- Closes the service window in a robot's wrist and leads a thin cable conduit out of it.
- Datum: centre of the housing's four corner screw holes; −x points toward the moving hand.
- Screw holes in the housing: six M4, threaded 8.5 mm deep, at x = ±24, y = ±54 and at x = 24, y = ±20.
- Window: x from −18 to 19, y from −46 to 46, in a flat aluminium wall.
- Between wall and plate lies a foam gasket, held at 2 mm by spacers round the screws.
- Conduit: 17 mm, leaving along −x. Its angled fitting has an M20 × 1.5 thread, nuts of 27 mm over the corners on both sides, and an outlet that ends 19 mm from the thread's centre.
- Conduit clamp: 10 mm wide, two M3 screws 32 mm apart.
- The conduit flexes as the hand tilts 130° each way.
- IP65. Fitters open it to reach the motor plugs.
- Quantity: 150 a year.

A flat cover with holes is laser work: 3 mm S235, powder coated. At 60 × 120 mm it overlaps the window by at least 11 mm all round, which gives the foam a rim to seal on.

The fitting's inner nut has to pass inside the window, and its outlet has to end before the clamp begins. Putting the 20.4 mm hole at x = 4 does both: the nut clears the window's edge by 1.5 mm, and the outlet stops 3 mm short of the clamp at x = −23. On the centreline the two would touch.

The clamp takes the conduit's movement, so it doesn't work on the fitting. Its M3 holes are tapped through the plate and open onto the gasket.

Six M4 screws hold the plate, one at each corner and two more along the fitting's side. The clamp's ears take that place on the other side, so 108 mm there is held by the plate's stiffness alone. The IP65 test must prove it.

The part in CadQuery (millimetres):

```python
"""Wrist plate."""

import cadquery as cq

CLEARANCE = {3: 3.4, 4: 4.5, 5: 5.5, 6: 6.6, 8: 9, 10: 11, 12: 13.5, 16: 17.5}

CLAMP_SPAN = 16
CLAMP_SCREW = 3

WRIST_PLATE_BOLTS = [(x, y) for x in (-24, 24) for y in (-54, 54)] + [(24, -20), (24, 20)]
COVER_T = 3
FITTING = 20
WRIST_CLAMP, WRIST_ELBOW = (-23, 0), (4, 0)

result = (
    cq.Workplane("XY")
    .box(60, 120, COVER_T, centered=(True, True, False))
    .edges("|Z")
    .fillet(2)
    .faces(">Z")
    .workplane(origin=(0, 0, COVER_T))
    .pushPoints(WRIST_PLATE_BOLTS)
    .hole(CLEARANCE[4])
    .pushPoints([WRIST_ELBOW])
    .hole(FITTING + 0.4)
    .pushPoints([(WRIST_CLAMP[0], y) for y in (-CLAMP_SPAN, CLAMP_SPAN)])
    .hole(CLAMP_SCREW)
)
```
